What does the clamp lever of a sheet shear turn on? That is this part, one for each of 200 machines a year. It stands out square from the face of a 20 mm thick steel beam, which is the datum. The part's axis lies 16 mm below the beam's top edge. The lever is 15 mm thick with a 20 mm bore, chamfered 0.5 mm at the end toward the beam, and its near side must run 18 mm from the beam, in line with the bar it presses. It swings 110° under hand force, and at the end of its swing pushes the part upward with 1.6 kN. A DIN 471 circlip for 20 mm shafts keeps it on. The beam can be drilled from both sides, and its back is free. Oil is given daily.

The push acts 25.5 mm out from the beam, a moment of 41 N m. A wide collar takes it. At 36 mm diameter it stands 2 mm over the beam's top edge, so it tilts on that edge, 16 mm from the axis, and pulls on the fixing screw with about 41 / 0.016 = 2.6 kN, easy for an M10.

The stud is turned from C45 in one piece. The collar is 18 mm long and so also sets the lever's distance. A 15.96 mm spigot, 10 mm long, locates it in the beam and carries the shear, so the screw only pulls. The M10 thread is tapped into the spigot's end, 18 mm deep.

The journal is 19.96 mm, a running fit, and bends with only 15 MPa at its root. The circlip's groove starts 15.2 mm from the collar and leaves the lever 0.2 mm of side play, or 0.3 mm when the 1.2 mm clip shifts in its 1.3 mm groove. Both shoulders have 0.5 mm root radii, which the chamfer of the lever's bore clears; the beam's 16 mm hole needs the same 0.5 mm chamfer.

CAD program (CadQuery, mm):

```python
"""Cam stud. Origin: the collar's face on the beam. z points out from the beam, and lies level in the machine."""

import cadquery as cq

PITCH = {5: 0.8, 6: 1, 8: 1.25, 10: 1.5, 12: 1.75, 16: 2, 20: 2.5}  # ISO 261 coarse
LEAD_IN = 0.5
RUN = 0.04
BEAM_X = 740
BEAM_T = 20
BEAM_BACK = BEAM_X + BEAM_T
STUD_D, STUD_JOURNAL, STUD_COLLAR, STUD_SPIGOT, STUD_SINK = 20, 20, 36, 16, 10
LEVER_PLAY = 0.2
PRESSER_X = 778
PRESSER_T = 15
CLIP_GROOVE = 19
CLIP_SLOT = 1.3


def tap_drill(m):
    return round(m - PITCH[m], 1)


def tapped(z, m, depth):
    """A blind thread, drilled three pitches deeper."""
    drill = tap_drill(m)
    drilled = z + depth + 3 * PITCH[m]
    # A hole that ends in the point of a 118 degree drill.
    return (
        cq.Workplane("XZ")
        .polyline([
            (0, z),
            (m / 2, z),
            (m / 2, z + depth),
            (drill / 2, z + depth),
            (drill / 2, drilled),
            (0, drilled + 0.3 * drill),
        ])
        .close()
        .revolve(360, (0, 0, 0), (0, 1, 0))
    )


def step(d, start, end, lead_in):
    """A length of a turned piece along z, chamfered at its end."""
    return (
        cq.Workplane("XY", origin=(0, 0, start))
        .circle(d / 2)
        .extrude(end - start)
        .faces(">Z" if end > start else "<Z")
        .chamfer(lead_in)
    )


def groove(d, start, width):
    """A turned groove or thread relief along z, down to that diameter."""
    return (
        cq.Workplane("XY", origin=(0, 0, start))
        .circle(d / 2 + 10)
        .circle(d / 2)
        .extrude(width)
    )


def is_root(edge, d, z):
    """The edge where a diameter along z meets its shoulder."""
    return (
        edge.geomType() == "CIRCLE"
        and abs(edge.radius() - d / 2) + abs(edge.Center().z - z) < 0.001
    )


collar = PRESSER_X - BEAM_BACK
result = (
    step(STUD_SPIGOT - RUN, 0, -STUD_SINK, 0.5)
    .union(step(STUD_COLLAR, 0, collar, 0.5))
    .union(step(STUD_D - RUN, collar, collar + STUD_JOURNAL, 1))
    .edges()
    .filter(lambda e: is_root(e, STUD_D - RUN, collar) or is_root(e, STUD_SPIGOT - RUN, 0))
    .fillet(LEAD_IN)
    .cut(groove(CLIP_GROOVE, collar + PRESSER_T + LEVER_PLAY, CLIP_SLOT))
    .cut(tapped(-STUD_SINK, 10, 18))
)
```
